- Keeps a bearing's outer race pressed forwards into its seat in a plastic ring, even after the plastic has settled.
- The race is 86 mm outside and 81 mm inside, and stands 0.25 mm proud of the ring's rear face. The inner race, 75 mm across, turns and must not be touched.
- Behind lies a gear ring. It clamps between 99.6 and 114 mm diameter, and leaves 0.6 mm of free depth inside that. The bore round it is 114.5 mm.
- Through the clamped zone, on a 106 mm circle, pass eight M4 screws from 0° and four 3 mm pins from 11.25°. The screws clamp with about 4.5 kN in all.
- Worst loads: 500 N pushing the race rearwards, in a fall, and 44.5 N m of tilt. The race is also bonded into its seat.
- Six needed a year.

The 0.25 mm step can make the force by itself, if the part behind it is a spring. So this is a flat ring of 301 spring steel, clamped at its rim and bent back by the race. No forming is needed, only laser cutting. The burr is brushed off by hand, as the ring is too thin to tumble.

At 0.6 mm thick it presses with an estimated 1 kN, twice the load of a fall; this is to be tested. Tilt would lift one side of the race from about 1,000 × 0.042 / 2 = 21 N m on, and the bond carries the rest. Stiffness grows with the cube of thickness, so a 1 mm ring would press with about 4.6 kN and use up the whole clamping force of the screws.

The bore is 81 mm, so the ring covers the full face of the outer race and stays 3 mm clear of the inner one all round. The outside is 114 mm. All twelve holes are 4.5 mm, loose on screws and pins alike.

CAD program (CadQuery, mm):

```python
"""Bearing retainer. Spring ring, clamped by its rim; its inner edge is bent back by the output bearing's outer race, and presses it on the front ring's lip."""

import cadquery as cq

M4_CLEAR = 4.5
TIE_R = 53
TIE_COUNT = 8
HIP_PHASE = 180 / TIE_COUNT  # half the step between the screws; the pins' angle is half of this
STACK_PINS = 4
STACK_PIN_PHASE = HIP_PHASE / 2
LIP_D = 81
RETAINER_T = 0.6
SPIGOT_D = 114

retainer = (
    cq.Workplane("XY")
    .circle(SPIGOT_D / 2)
    .circle(LIP_D / 2)
    .extrude(RETAINER_T)
)
ties = (
    cq.Workplane("XY")
    .polarArray(TIE_R, 0, 360, TIE_COUNT)
    .circle(M4_CLEAR / 2)
    .extrude(RETAINER_T)
)
pins = (
    cq.Workplane("XY")
    .polarArray(TIE_R, STACK_PIN_PHASE, 360, STACK_PINS)
    .circle(M4_CLEAR / 2)
    .extrude(RETAINER_T)
)

result = retainer.cut(ties).cut(pins)
```
